Two plastic drive covers on an exercise bike need a fixing for their lower edges, between the frame's side rails. Take as datum the line across the bike through the two cover screws.

- One M5 x 12 screw enters from each side. The covers' seats are 45 mm either side of the middle, and each cover is 2.5 mm thick there.
- The rails are 32 mm round steel tubes running fore and aft, within about 5° of square to the datum line. Their centres are 62 mm either side of the middle and 35 mm below the line.
- The covers' lower edges have notches for this piece to rise through. Fore and aft they are 16 mm long at the middle of the bike, and draft narrows them to 14 mm at the covers' seats.
- The drive belt passes about 45 mm above the line.
- Loads are the covers' weight and knocks from shoes. Indoor use, with sweat.
- Quantity: 3,000 a year.

This piece bridges two rails and offers a thread at each end of one line. A laser-cut plate of mild steel does both, welded to the rails and painted with the frame.

It is a U: a 20 mm deep base between the rails and two ears, 12 mm wide, standing up only where the screws are. The ears' outer faces are 90 mm apart, so the covers seat on them directly. Each screw has 9.5 mm left after the cover, which the 12 mm ear takes in full.

The plate is 9.53 mm thick because the M5 holes run through it edgeways: that leaves about 2.3 mm of steel on each side of the thread, and it still passes the notches where they are 14 mm long, with about 2.2 mm to spare on each side. Both ends of the base are coped to the 32 mm rails at their true slope, so the weld gap stays even. Both ears are drilled in one line in a jig, then tapped.

The model, in FreeCAD:

```python
"""Cover stay."""

from math import cos, tan
import FreeCAD as App
import Part
from FreeCAD import Vector

SIDES = (1, -1)  # right, left
PLATE_10 = 9.53
RAIL_D = 32
RAIL_RADIUS = 1200
RAIL_PATH = [(552, 55, 103), (251, 123, 68), (-101, 55, 42)]
STAY_OUT, STAY_EAR = 45, 12
STAY = [(53, -46), (53, -20), (STAY_OUT, -20), (STAY_OUT, 8), (STAY_OUT - STAY_EAR, 8), (STAY_OUT - STAY_EAR, -26)]  # half outline
STAY_AT = (157, 130)  # in the side view


def stay_cope(side):
    """The rail where it passes the stay, as a straight tube along the bend's tangent."""
    before, corner, after = [
        Vector(-side * z, y - STAY_AT[1], x - STAY_AT[0]) for x, y, z in RAIL_PATH
    ]
    way_in, way_out = (corner - before).normalize(), (after - corner).normalize()
    half = way_in.getAngle(way_out) / 2
    cut = RAIL_RADIUS * tan(half)
    inward = (way_out - way_in).normalize()
    middle = corner + inward * (RAIL_RADIUS / cos(half) - RAIL_RADIUS)
    arch = Part.Arc(corner - way_in * cut, middle, corner + way_out * cut).toShape()
    point = min(arch.discretize(201), key=lambda p: abs(p.z))
    along = arch.tangentAt(arch.Curve.parameter(point))
    return Part.makeCylinder(RAIL_D / 2, 30, point - along * 15, along)


# X runs across the bike, from between the two cover screws.
outline = [Vector(s * x, y, -PLATE_10 / 2) for s in SIDES for x, y in STAY[::s]]
stay = Part.Face(Part.makePolygon(outline + outline[:1])).extrude(Vector(0, 0, PLATE_10))
upright = [e for e in stay.Edges if abs(e.tangentAt(e.FirstParameter).z) > 0.99]
stay = stay.makeFillet(3, upright)

for side in SIDES:
    stay = stay.cut(stay_cope(side))

stay = stay.cut(Part.makeCylinder(5 / 2, 2 * STAY_OUT, Vector(-STAY_OUT, 0, 0), Vector(1, 0, 0)))

result = stay
Part.show(result)
```
